Under a prosthetic knee's shin frame we need one part that carries the leg below and lets strain gauges read the load. Heights run up from the lower joint's zero. The frame's foot is at 23 mm, 36 x 45 mm, with a 26 mm recess 2.3 mm deep and M5 threads at x ±13.5, y ±18, for cap screws with 8.5 mm heads put in from below. Downwards, the part ends in a standard pyramid: 20 mm long, 16.5 mm square at the wide end, 14 degree flanks, on a dome of 25 mm radius and 36 mm across. Two gauges, 7 mm high, go on the front and back. A step brings 1,470 N and 212 N m, many times a day. The yearly number is 200.

Gauges need a smooth, evenly stressed surface, and a joint between them and the pyramid could slip and disturb the reading. So I make tube, flange and pyramid in one piece: turned from 420 stainless bar, milled at flange and flanks, then hardened and tempered.

The tube is 27 mm outside and 21 mm inside. At 212 N m it sees 212,000 / 1,225 mm³ = 173 MPa, about 0.09 % strain, which gauges read well. Fillets of 3 mm at both ends limit the peak and still leave 9.5 mm of straight tube for the 7 mm gauges. Body weight alone gives only 1,470 N / 226 mm² = 6.5 MPa, so the weight signal is weak.

The flange is 36 x 45 mm and 5 mm thick, with a 25.8 mm pilot for the frame's recess. Its screws stand 22.5 mm from the centre, so their heads just pass the 36 mm dome.

The part in FreeCAD (millimetres):

```python
"""Load sensor, drawn upside down: z = 0 is the lower joint's zero, and z runs down the leg to the pyramid's tip."""

import math

import FreeCAD as App
import Part
from FreeCAD import Vector

SIDES = (1, -1)  # both ways from the middle
CLEAR = {2: 2.2, 2.5: 2.7, 3: 3.4, 5: 5.5, 6: 6.6, 8: 9}
UP = Vector(0, 0, 1)


def arc(u, v, radius):
    return (u, v, 0, radius)


def leg(hypotenuse, other):
    return math.sqrt(hypotenuse**2 - other**2)


DOME_R, DOME_BASE_R, DOME_RIM = 25, 18, 2.5
DOME_CENTRE = DOME_RIM - leg(DOME_R, DOME_BASE_R)
PYRAMID_R, PYRAMID_TOP, PYRAMID_W, PYRAMID_LAND, FLANK = 9.5, 20, 16.5, 2, 14
PYRAMID_ROOT = DOME_CENTRE + leg(DOME_R, PYRAMID_R)
NECK_FILLET = 2  # at the root of each flank
FLANGE_KEY_PLAY = 0.08
PYRAMID_NECK = PYRAMID_W / 2 - (PYRAMID_TOP - PYRAMID_LAND - PYRAMID_ROOT) * math.tan(math.radians(FLANK))
DOME_PROFILE = [
    (DOME_BASE_R, DOME_RIM),
    arc(PYRAMID_R, PYRAMID_ROOT, DOME_R),
    (PYRAMID_R, PYRAMID_TOP - 1),
    (PYRAMID_R - 1, PYRAMID_TOP),
    (0, PYRAMID_TOP),
]
PYRAMID_FLANK = [
    (PYRAMID_NECK, PYRAMID_ROOT, NECK_FILLET),
    (DOME_BASE_R, PYRAMID_ROOT),
    (DOME_BASE_R, PYRAMID_TOP),
    (PYRAMID_W / 2, PYRAMID_TOP),
    (PYRAMID_W / 2, PYRAMID_TOP - PYRAMID_LAND),
]
KNEE_FOOT = -195  # the lower joint's zero; this and FRAME_FOOT are heights from the knee axis, up the leg
LEAD_IN = 0.4
FRAME_W = 22.5
FRAME_X = 18
FRAME_FOOT = -172
SENSOR_SPOTS = [(a * 13.5, b * 18) for a in SIDES for b in SIDES]
SENSOR_PILOT_R, SENSOR_PILOT_H = 13, 2
SENSOR_H, SENSOR_FLANGE_T = FRAME_FOOT - KNEE_FOOT, 5
SENSOR_WAIST_R, SENSOR_BORE_R, SENSOR_FILLET, SENSOR_FLOOR, SENSOR_BLANK_R = 13.5, 10.5, 3, 1, 27.2
SENSOR_WAIST = (SENSOR_FLANGE_T - SENSOR_H, -DOME_RIM)
SENSOR_END = -SENSOR_H - SENSOR_PILOT_H
PILOT_R = SENSOR_PILOT_R - FLANGE_KEY_PLAY
SENSOR_PROFILE = [
    (0, SENSOR_FLOOR),
    (SENSOR_BORE_R, SENSOR_FLOOR, 1.2),
    (SENSOR_BORE_R, SENSOR_END),
    (PILOT_R - LEAD_IN, SENSOR_END),
    (PILOT_R, SENSOR_END + LEAD_IN),
    (PILOT_R, -SENSOR_H),
    (SENSOR_BLANK_R, -SENSOR_H),
    (SENSOR_BLANK_R, SENSOR_WAIST[0]),
    *((SENSOR_WAIST_R, z, SENSOR_FILLET) for z in SENSOR_WAIST),
    (DOME_BASE_R, SENSOR_WAIST[1]),
    *DOME_PROFILE,
]


def sketch(points):
    """A face in the XZ plane: a third number rounds the corner, a fourth is the radius of the arc that ends there."""
    spots = [Vector(p[0], 0, p[1]) for p in points]
    corners = []
    for k, p in enumerate(points):
        here = spots[k]
        if len(p) == 3:
            a = (spots[k - 1] - here).normalize()
            b = (spots[(k + 1) % len(spots)] - here).normalize()
            half = a.getAngle(b) / 2
            back = p[2] / math.tan(half)
            middle = here + (a + b).normalize() * (p[2] / math.sin(half) - p[2])
            corners.append((here + a * back, middle, here + b * back))
        else:
            corners.append((here, None, here))

    edges = []
    for k, (start, middle, end) in enumerate(corners):
        last = corners[k - 1][2]
        if len(points[k]) == 4:
            radius = points[k][3]
            chord = start - last
            rise = radius - leg(radius, chord.Length / 2)
            top = (last + start) * 0.5 + Vector(chord.z, 0, -chord.x).normalize() * rise
            edges.append(Part.Arc(last, top, start).toShape())
        else:
            edges.append(Part.LineSegment(last, start).toShape())
        if middle is not None:
            edges.append(Part.Arc(start, middle, end).toShape())
    return Part.Face(Part.Wire(edges))


def flanks():
    face = sketch(PYRAMID_FLANK)
    face.translate(Vector(0, -DOME_BASE_R, 0))
    flank = face.extrude(Vector(0, 2 * DOME_BASE_R, 0))
    return [flank.rotated(Vector(0, 0, 0), UP, a) for a in (0, 90, 180, 270)]


sensor = sketch(SENSOR_PROFILE).revolve(Vector(0, 0, 0), UP, 360)

plate = Part.makeBox(2 * FRAME_X, 2 * FRAME_W, SENSOR_WAIST[0] - SENSOR_END, Vector(-FRAME_X, -FRAME_W, SENSOR_END))
plate = plate.makeFillet(4.5, [e for e in plate.Edges if e.BoundBox.ZLength > 1])
column = Part.makeCylinder(DOME_BASE_R + 1, PYRAMID_TOP - SENSOR_WAIST[0], Vector(0, 0, SENSOR_WAIST[0]))
sensor = sensor.common(plate.fuse(column)).removeSplitter()

for flank in flanks():
    sensor = sensor.cut(flank)

for x, y in SENSOR_SPOTS:
    sensor = sensor.cut(Part.makeCylinder(CLEAR[5] / 2, SENSOR_FLANGE_T, Vector(x, y, -SENSOR_H)))

result = sensor.removeSplitter()
Part.show(result)
```
